Each rotor boom of a drone hangs under the wing on a plastic pylon, held by two M6 x 90 cap screws from below. Tightened directly, the screws would crush the plastic and the thin boom tube. This part carries the clamp force instead.

- Heights from the boom's axis: the pylon's lower seat, 20 mm across, is at -33; the aluminium bar in the wing that the screw threads into has its underside at +46.
- It passes through 12.1 mm holes in the tube and 12.2 mm in the pylon, and is bonded there.
- Clamp force 4.2 kN; in a bad landing up to 1 kN more or less.
- It must not fall through upward, and must spread the screw head's load.
- Rain, -30 to +45 °C.
- 240 a year.

The screw should clamp metal only, so the sleeve runs the full 79 mm from the pylon's seat to the bar. It is round with one flange, a plain turning job in 6061-T6.

The body is 12 mm, to suit the holes. The flange is 18 across and 1.5 thick, which fits the 20 mm seat and carries the M6 head. The bore is 6.5 for the lower 39 mm and opens to 8 above that.

The thinnest ring is 12 outside and 8 inside, 63 mm². With 4.2 kN of clamp and 1 kN of landing load it sees 83 MPa. A 0.5 mm chamfer eases the top into the holes and leaves a contact ring of 45 mm² on the bar: 116 MPa, well below the alloy's yield of about 275.

The model, in CadQuery:

```python
"""Crush sleeve, flange down. Its height 0 is the pylon's seat, 33 mm below the boom's axis."""

import cadquery as cq

WING_Z = 334
BAR_Z = -3
BOOM_Z = 285
PYLON_SEAT = -33
POST_D = 12
POST_FLANGE = 1.5
POST_RELIEF_D = 8
POST_RELIEF_L = 40

PAD_Z = WING_Z + BAR_Z - BOOM_Z
POST_L = PAD_Z - PYLON_SEAT  # the sleeves bear on the hardpoints, so the screws clamp metal only


def make_crush_sleeve():
    r, relief, step = POST_D / 2, POST_RELIEF_D / 2, POST_L - POST_RELIEF_L
    return (
        cq.Workplane("XZ")
        .polyline([
            (3.25, -POST_FLANGE),
            (9, -POST_FLANGE),
            (9, 0),
            (r, 0),
            (r, POST_L - 0.5),
            (r - 0.5, POST_L),
            (relief, POST_L),
            (relief, step),
            (3.25, step - 0.3),
        ])
        .close()
        .revolve(360, (0, 0, 0), (0, 1, 0))
    )


result = make_crush_sleeve()
```
